- Holds one motor of a folding drone and swings 90°, from lying to upright.
- Datum: middle of the hinge axis, pod lying. u runs along the pod (motor side negative), v along the hinge, z up.
- Hinge pin: 1.48 mm. Fins at v −2.7 and 4.1 take the end play.
- Hinge spring: a coil round the pin, 3.5 mm across, at v 0.65 to 2.93. A third fin stands beside it, at v −0.35 to 0.55. The spring's leg presses on the pod's back at v 2.9, z −2.9, and swings it up with 3.1 N mm lying and 1.3 upright.
- Motor: can 6 x 15 mm, axis at z 0.6, front face at u −17.9, shaft toward −u. Its leads leave at the hinge end, downward, at v −1.25 to −0.35. Thrust, up to 0.2 N, pulls it out forward.
- A sprung bolt holds the lying pod from above: underside at z −0.3, edge at v −4.6, free between u −14.1 and −9.9. The closing pod must push it back; its nose slopes at 60°.
- Upright stops: a wall top at z 1.9, u 4 to 4.9; a block's face at u 0.2, v −2.7 to −1.25, top at z −2.2.
- Room when lying: v −4.2 to 4.35, but open toward the bolt; z −3.6 to 4.7, as the folded drone is 10 mm high and the axis lies 5.3 mm above the table.
- 100,000 a year.

A can of 6 mm in 8.55 mm of room leaves about 1 mm of wall a side, so the pod is a faceted sleeve about 8 mm across, injection moulded in ABS with one slide. It widens forward by its 0.5° draft, so its top rises from z 4.6 at the back to 4.74 at the front, 0.04 mm over the room. The top facet must come down by 0.1 mm, which leaves 0.9 mm of wall over the can.

A 2.6 mm slot splits the sleeve underneath. It lets the walls spring onto the can and the leads pass out. Three ribs grip on a 5.92 mm circle. Thrust pulls the motor forward, so the upper rib ends in a 0.25 mm barb over the can's rim.

Two lugs with 1.7 mm holes turn on the pin, with 0.1 mm beside each of the two fins that take the end play; the third fin and the spring lie between the lugs. The back face lies 1.9 mm from the axis and so lands on the wall top when upright. One lug has a tail reaching 3.4 mm. Upright, it points down and overlaps the block by 1.2 mm.

The ledge for the bolt reaches v −5.1, which gives 0.5 mm of hold. Its lower edge slopes at the bolt's 60°, so closing slides the bolt back.

The model, in CadQuery:

```python
"""Pod A."""

import math
import cadquery as cq

DRAFT = 0.5
HINGE_Z = 4.7
PIN_BORE = 1.7
HOOK_Z = 4.4
HOOK_LAND = 0.3
HOOK_SLOPE = 60
POD_U, POD_HALF, POD_BELLY, POD_FLAT, POD_SIDE, POD_RISE = (-18.3, -1.9), 4, 3.7, 1.9, 1.5, 0.6
POD_BACK, POD_SLOT, HOOD_U = 1, 2.6, -15.6
GRIP_W, GRIP_BARB = 0.9, 0.25
LUG_R, LUG_V, TAIL_U, TAIL_W = 2, ((-2.6, -1.4), (3, 4)), 3.4, (0.2, 1.4)
LEDGE_U, LEDGE_V, LEDGE_T = (-13.2, -10.8), -5.1, 1.3
MOTOR_D = 6
MOTOR_L = 15
MOTOR_SEAT = 5.92
MOTOR_U = POD_U[1] - POD_BACK - MOTOR_L


def tan(degrees):
    return math.tan(math.radians(degrees))


def oblong(xs, ys):
    (x0, x1), (y0, y1) = sorted(xs), sorted(ys)
    return [(x0, y0), (x1, y0), (x1, y1), (x0, y1)]


def flared(points, back, front):
    """A (y, z) outline about the barrel's axis at back, widening by the draft towards front."""
    length = back - front
    return (
        cq.Workplane("YZ", origin=(front, 0, POD_RISE))
        .polyline(points).close()
        .offset2D(length * tan(DRAFT), "intersection")
        .extrude(length, taper=DRAFT)
    )


def along_y(points, half, z=0):
    """An (x, z) profile, raised by z, reaching half to either side of y = 0."""
    return cq.Workplane("XZ", origin=(0, 0, z)).polyline(points).close().extrude(half, both=True)


def lug(vs, tail=False):
    back = POD_U[1]
    half = POD_HALF + 1
    eye = (
        cq.Workplane("XZ")
        .moveTo(back, -LUG_R)
        .lineTo(0, -LUG_R)
        .threePointArc((LUG_R, 0), (0, LUG_R))
        .lineTo(back, LUG_R)
        .close()
        .extrude(half, both=True)
    )
    if tail:
        eye = eye.union(along_y(oblong((0, TAIL_U), TAIL_W), half))
    eye = eye.cut(cq.Workplane("XZ").circle(PIN_BORE / 2).extrude(half, both=True))
    slab = (
        cq.Workplane("YZ", origin=(back, 0, 0))
        .polyline(oblong(vs, (-2 * LUG_R, 2 * LUG_R))).close()
        .extrude(TAIL_U + 0.1 - back, taper=DRAFT)
    )
    return eye.intersect(slab)


def make_pod_a():
    """The pod of the rear left and front right corners, about its hinge: x is u, y is v."""
    front, back = POD_U
    heel = LUG_R + POD_RISE  # the hidden lower corner is filled out to carry the outer lug
    facets = [
        (POD_HALF, POD_SIDE),
        (POD_FLAT, POD_HALF),
        (-POD_FLAT, POD_HALF),
        (-POD_HALF, POD_SIDE),
        (-POD_HALF, -POD_SIDE),
        (-POD_FLAT - 0.2, -POD_BELLY),
        (LUG_V[1][0], -POD_BELLY),
        (POD_HALF, -heel),
    ]
    pod = flared(facets, back, front)

    floor, r = back - POD_BACK, MOTOR_D / 2
    mouth = r + (floor - front) * tan(DRAFT)
    seat = (
        cq.Workplane("XZ", origin=(0, 0, POD_RISE))
        .polyline([(floor, 0), (floor, r), (front + 0.2, mouth), (front - 0.1, mouth + 0.2), (front - 0.1, 0)])
        .close()
        .revolve(360, (0, 0, 0), (1, 0, 0))
    )
    # three ribs grip the can
    rib = MOTOR_SEAT / 2
    grip = along_y(
        [(floor, rib), (HOOD_U + 1, rib), (HOOD_U - 1, r + 0.3), (floor, r + 0.3)],
        GRIP_W / 2,
        POD_RISE,
    )
    for angle in (0, 120, 240):
        seat = seat.cut(grip.rotate((0, 0, POD_RISE), (1, 0, POD_RISE), angle))
    # the upper rib runs on to a barb over the can's rim, which the thrust pulls against
    tip = rib - GRIP_BARB
    barb = [
        (HOOD_U + 1, rib),
        (MOTOR_U, rib),
        (MOTOR_U - 0.05, tip),
        (MOTOR_U - 0.15, tip),
        (front, rib),
        (front, r + 0.4),
        (HOOD_U + 1, r + 0.4),
    ]
    seat = seat.cut(along_y(barb, GRIP_W / 2, POD_RISE))
    pod = pod.cut(seat)

    # splits the sleeve; the leads pass here
    slot = oblong((-POD_SLOT / 2, POD_SLOT / 2), (-POD_HALF - 1, 0.5))
    pod = pod.cut(flared(slot, back + 0.1, front - 0.1))

    # leaves a hood over the can
    below = [
        (front - 1, POD_RISE + 0.6),
        (HOOD_U, POD_RISE + 0.5),
        (HOOD_U + 0.1, -POD_HALF),
        (front - 1, -POD_HALF),
    ]
    pod = pod.cut(along_y(below, POD_HALF + 1))

    # lugs, the first with its tail
    pod = pod.union(lug(LUG_V[0], tail=True)).union(lug(LUG_V[1]))

    # the bolt holds this ledge, whose underside is as steep as the bolt's bevel
    top, root = HOOK_Z - HINGE_Z, -MOTOR_D / 2 - 0.2
    heel_v = LEDGE_V + (LEDGE_T - HOOK_LAND) / tan(HOOK_SLOPE)
    ledge = (
        cq.Workplane("YZ", origin=(LEDGE_U[0], 0, 0))
        .polyline([
            (root, top),
            (LEDGE_V, top),
            (LEDGE_V, top - HOOK_LAND),
            (heel_v, top - LEDGE_T),
            (root, top - LEDGE_T),
        ])
        .close()
        .extrude(LEDGE_U[1] - LEDGE_U[0])
    )
    return pod.union(ledge)


result = make_pod_a()
```
